A drone's battery and electronics trays rest on two parallel beams that run along the fuselage. Design the beam; one shape serves both sides.

Distances run forward from the middle of the rearmost frame.
- Four frames, each 3 mm thick, stand at 0, 222.5, 416 and 604.5 mm. They will be slotted to suit the beam and bonded to it.
- The trays lie on its top edge. The front one slides out forward, so nothing may stand above that edge.
- 45 mm of height is free below the trays.
- Batteries and payload, 3.2 kg in all, sit at 312 mm. At 3.8 g that puts 60 N on each beam.
- On one side two fuse holders are bonded to the flank at mid-height: 62 × 24 mm at 485, and 12 × 30 mm at 438.
- The cable that joins the two battery packs, 6 mm thick, crosses through both beams at 559 mm, within 3 mm of mid-height.
- Every gram counts. 24 a year.

The beam is a flat strip on edge, so I laser-cut it from 3 mm plywood, which bonds well to the frames. It is 32 mm deep and 607.5 mm long, ending flush with the outer faces of the end frames. The top edge is straight and unbroken for the sliding tray.

Five slots of 70 × 14 mm take out weight along the middle, where bending stress is low. They stay clear of all four frames, and the web between 399 and 519 mm is left whole as the seat for both fuse holders. The foremost slot, from 519 to 589 mm, also lets the battery cable through.

The worst bay is the 193.5 mm between the second and third frames. Taken as a point load in mid-span, 60 N gives 60 × 193.5 / 4 = 2,900 N mm. Across a slot the section modulus is 469 mm³, so the stress is about 6 MPa. The 9 mm strips above and below a slot also bend locally, by about 13 MPa. Both are small for birch plywood.

The model, in CadQuery:

```python
"""Keel beam.

x runs forward and y up. x = 0 lies 76 mm ahead of the middle of the rearmost frame, and the top edge is at y = -215.
"""

import cadquery as cq

PLY = 3
FRAME_X = {"strut": 528.5, "gear": -76}
TRAY_Z = -212
KEEL_H = 32

x0, x1, top = FRAME_X["gear"] - PLY / 2, FRAME_X["strut"] + PLY / 2, TRAY_Z - PLY

result = (
    cq.Workplane("XY")
    .moveTo((x0 + x1) / 2, top - KEEL_H / 2)
    .rect(x1 - x0, KEEL_H)
    .pushPoints([(x, top - KEEL_H / 2) for x in (-20, 85, 198, 288, 478)])
    .slot2D(70, 14)
    .extrude(PLY / 2, both=True)
)
```
